Design the piece that carries an upright servo motor over a robot's base gearbox. Take the gearbox deck as zero height: it has a 60 mm bore on the axis and four M6 threads, 12 mm deep, on a 76 mm circle, in line with the middles of the motor's sides. The motor's face must stand 28 mm above the deck. Its frame is 110 mm square, its pilot 95 mm across and 5 mm high, and its four M8 screws lie on a 130 mm circle at the corners, reaching 13 mm below its face. A rotating 35 mm sleeve comes up through the bore to 21 mm height; gearbox grease must not pass it or the deck joint. The motor weighs 6.5 kg and reacts with about 10 N m. On one side a neighbour stands 57 mm from the axis. Yearly need: 200.

Torque and weight are small; what matters is centring the motor and keeping the grease below it. I mill the piece from 6061, since at 200 a year so compact a shape doesn't repay a pattern.

- A 59.96 mm spigot, 5 mm long, centres it in the deck. The motor sits in a 95 mm seat, 6 mm deep, so its pilot never bottoms.
- A 35 × 52 × 7 lip seal runs on the sleeve, and an O-ring in the underside closes the deck joint.
- The M6 heads are sunk 7 mm below the pilot seat's floor, where the motor covers them. The plate therefore goes on first, then the motor.
- The M8 circle is wider than the 100 mm round neck, so the top spreads into a 110 mm square, 13 mm thick and tapped right through. It stays 2 mm clear of the neighbour.

The part in CadQuery (millimetres):

```python
"""J1 motor plate."""

import math
import cadquery as cq

LEAD = 0.5  # lead-in chamfers
SLIP = 0.04  # taken off a spigot
CLEAR = {3: 3.4, 4: 4.5, 5: 5.5, 6: 6.6, 8: 9, 10: 11}
SINK = {3: 6.5, 4: 8, 5: 10, 6: 11, 8: 15, 10: 18}  # counterbores
GROOVE = (2.65, 1.5)  # width and depth of a groove for an O-ring of 2 mm cord

J1_MOTOR_FRAME = 110
J1_MOTOR_PILOT, J1_MOTOR_PILOT_H = 95, 5
J1_MOTOR_PCD, J1_MOTOR_SCREW = 130, 8

LARGE_MOTOR_Z = 145
SLEEVES = {19: (35, 52), 22: (40, 62)}  # by motor shaft: the input gear's sleeve, and the outside of its seal

J1_Z = 145  # the J1 reducer's output face
DECK_Z = 262
THROAT = 60
PLATE_SCREWS_PCD = 76
MOTOR_PLATE_H = J1_Z + LARGE_MOTOR_Z - DECK_Z
MOTOR_PLATE_NECK, MOTOR_PLATE_T, MOTOR_PLATE_CORNER = 100, 13, 11
MOTOR_PLATE_SEAL_Z = 8
ADAPTER_SPIGOT = 5
MOTOR_PLATE_FLOOR = MOTOR_PLATE_H - J1_MOTOR_PILOT_H - 1
MOTOR_PLATE_BORE = SLEEVES[19][0] + 7
MOTOR_PLATE_O_RING = THROAT + 2

# neck, flange and spigot
neck = cq.Workplane("XY").circle(MOTOR_PLATE_NECK / 2).extrude(MOTOR_PLATE_H)
flange = (
    cq.Workplane("XY", origin=(0, 0, MOTOR_PLATE_H - MOTOR_PLATE_T))
    .rect(J1_MOTOR_FRAME, J1_MOTOR_FRAME)
    .extrude(MOTOR_PLATE_T)
    .edges("|Z")
    .fillet(MOTOR_PLATE_CORNER)
)
spigot = (
    cq.Workplane("XY", origin=(0, 0, -ADAPTER_SPIGOT))
    .circle((THROAT - SLIP) / 2)
    .extrude(ADAPTER_SPIGOT)
    .faces("<Z")
    .edges()
    .chamfer(LEAD)
)
plate = neck.union(flange).union(spigot)

# the motor's pilot, the seal's seat and the bore, with their lead-ins
pilot_r, seal_r, bore_r = J1_MOTOR_PILOT / 2, SLEEVES[19][1] / 2, MOTOR_PLATE_BORE / 2
bores = (
    cq.Workplane("XZ")
    .polyline([
        (0, -ADAPTER_SPIGOT - 1),
        (bore_r, -ADAPTER_SPIGOT - 1),
        (bore_r, MOTOR_PLATE_SEAL_Z),
        (seal_r, MOTOR_PLATE_SEAL_Z),
        (seal_r, MOTOR_PLATE_FLOOR - LEAD),
        (seal_r + LEAD, MOTOR_PLATE_FLOOR),
        (pilot_r, MOTOR_PLATE_FLOOR),
        (pilot_r, MOTOR_PLATE_H - LEAD),
        (pilot_r + LEAD, MOTOR_PLATE_H),
        (0, MOTOR_PLATE_H),
    ])
    .close()
    .revolve(360, (0, 0), (0, 1))
)
plate = plate.cut(bores)

# face groove for the O-ring
groove_r = MOTOR_PLATE_O_RING / 2 - 0.25
groove = cq.Workplane("XY").circle(groove_r + GROOVE[0]).circle(groove_r).extrude(GROOVE[1])
plate = plate.cut(groove)

# the plate's counterbored screws and the motor's threads
plate = (
    plate.copyWorkplane(cq.Workplane("XY", origin=(0, 0, MOTOR_PLATE_FLOOR)))
    .polarArray(PLATE_SCREWS_PCD / 2, 0, 360, 4)
    .cboreHole(CLEAR[6], SINK[6], 7)
    .copyWorkplane(cq.Workplane("XY", origin=(0, 0, MOTOR_PLATE_H)))
    .polarArray(J1_MOTOR_PCD / 2, 45, 360, 4)
    .hole(J1_MOTOR_SCREW)
)

result = plate
```
